- Playing surface of a mandolin, scale 355.6 mm; 3,000 a year.
- Datum: nut's front edge, on the neck's face; distances run toward the bridge.
- Neck: 30.2 mm wide at the datum, widening 1.4° a side. Edge strips 1.5 mm thick must fit within that width.
- Twenty frets, curved to 304.8 mm radius, with tangs 0.55 × 1.5 mm.
- Seven marker discs, 3 × 1.5 mm: midway behind frets 5, 7, 10, 15 and 17 on the centreline, and behind fret 12 at 11 mm either side.
- Pins of 3 mm stand 1.8 mm proud at 29.5 mm (8.5 to the bass side) and 183 mm (8.5 to the treble).
- A truss-rod socket at 254 mm, on the centreline, should stay hidden from above.
- Fingers and steel strings wear it daily.

Wear asks for a hard, dense wood, so I take rosewood and oil it. It is 5 mm thick in the middle, with the frets' radius on top.

The slots are 0.6 mm wide and run right across, because a saw cuts them straight through and the edge strips hide their ends. They go 2.4 mm deep in the middle and leave 2.6 mm of wood. At the widest edge, where the camber has fallen, they are still about 1.8 mm deep, enough for a 1.5 mm tang.

Fret 20 lies at 243.6 mm. The end is cut at 27°: the bass edge stops at 246.8 mm, just past that fret, and the treble edge runs on to 267 mm. On the centreline the board reaches 256.8 mm and covers the rod's socket.

Marker holes are 3.2 mm wide for glue. The pin holes, 2 mm deep, lie between frets, where no slot has thinned the wood.

CAD program (CadQuery, mm):

```python
"""Fretboard."""

from math import radians, sqrt, tan
import cadquery as cq

BINDING_T = 1.5
DOWEL_HOLE = 3.1
DOWEL_IN = 2
BOARD_DOWELS = [(-29.5, 8.5), (-183, -8.5)]
SCALE = 355.6
FRET_COUNT = 20
NUT_W = 30.2
NUT_T = 4.5
TAPER = 1.4
BOARD_L, BOARD_T, BOARD_R, BOARD_SLANT, BOARD_CORNER = 258.5, 5, 304.8, 27, 3
SLOT_W = 0.6
SLOT_H = 2.4
FRET_X = [-SCALE * (1 - 2 ** (-n / 12)) for n in range(FRET_COUNT + 1)]
DOT_D, DOT_T, DOT_PAIR, DOT_PLAY, DOT_FRETS = 3, 1.5, 11, 0.2, (5, 7, 10, 12, 15, 17)


def board_half(x):
    return NUT_W / 2 - x * tan(radians(TAPER))


def board_top(y):
    return BOARD_T - BOARD_R + sqrt(BOARD_R**2 - y**2)


DOT_XS = [(FRET_X[n - 1] + FRET_X[n]) / 2 for n in DOT_FRETS]
DOTS = [(x, y, board_top(y) - DOT_T) for n, x in zip(DOT_FRETS, DOT_XS) for y in ((-DOT_PAIR, DOT_PAIR) if n == 12 else (0,))]


def board_outline():
    ends = [-(BOARD_L - side * NUT_W / 2 * tan(radians(BOARD_SLANT))) / (1 + side * tan(radians(TAPER)) * tan(radians(BOARD_SLANT))) for side in (1, -1)]
    return [(NUT_T, board_half(NUT_T)), (ends[0], board_half(ends[0])), (ends[1], -board_half(ends[1])), (NUT_T, -board_half(NUT_T))]


def cambered(blank):
    """A part of the fretboard, with its radius on top."""
    camber = cq.Workplane("YZ", origin=(0, 0, BOARD_T - BOARD_R)).circle(BOARD_R).extrude(-SCALE)
    return blank.intersect(camber)


blank = (
    cq.Workplane("XY")
    .polyline(board_outline())
    .close()
    .offset2D(-BINDING_T, "intersection")
    .extrude(BOARD_T + 1)
    .edges("|Z")
    .edges(">Y")
    .fillet(BOARD_CORNER - BINDING_T)
)

slots = (
    cq.Workplane("XY", origin=(0, 0, BOARD_T))
    .pushPoints([(x, 0) for x in FRET_X[1:]])
    .box(SLOT_W, 2 * NUT_W, 2 * SLOT_H)
)
dots = (
    cq.Workplane("XY")
    .pushPoints(DOTS)
    .cylinder(BOARD_T, (DOT_D + DOT_PLAY) / 2, centered=(True, True, False))
)
dowels = cq.Workplane("XY").pushPoints(BOARD_DOWELS).circle(DOWEL_HOLE / 2).extrude(DOWEL_IN)

result = cambered(blank).cut(slots).cut(dots).cut(dowels)
```
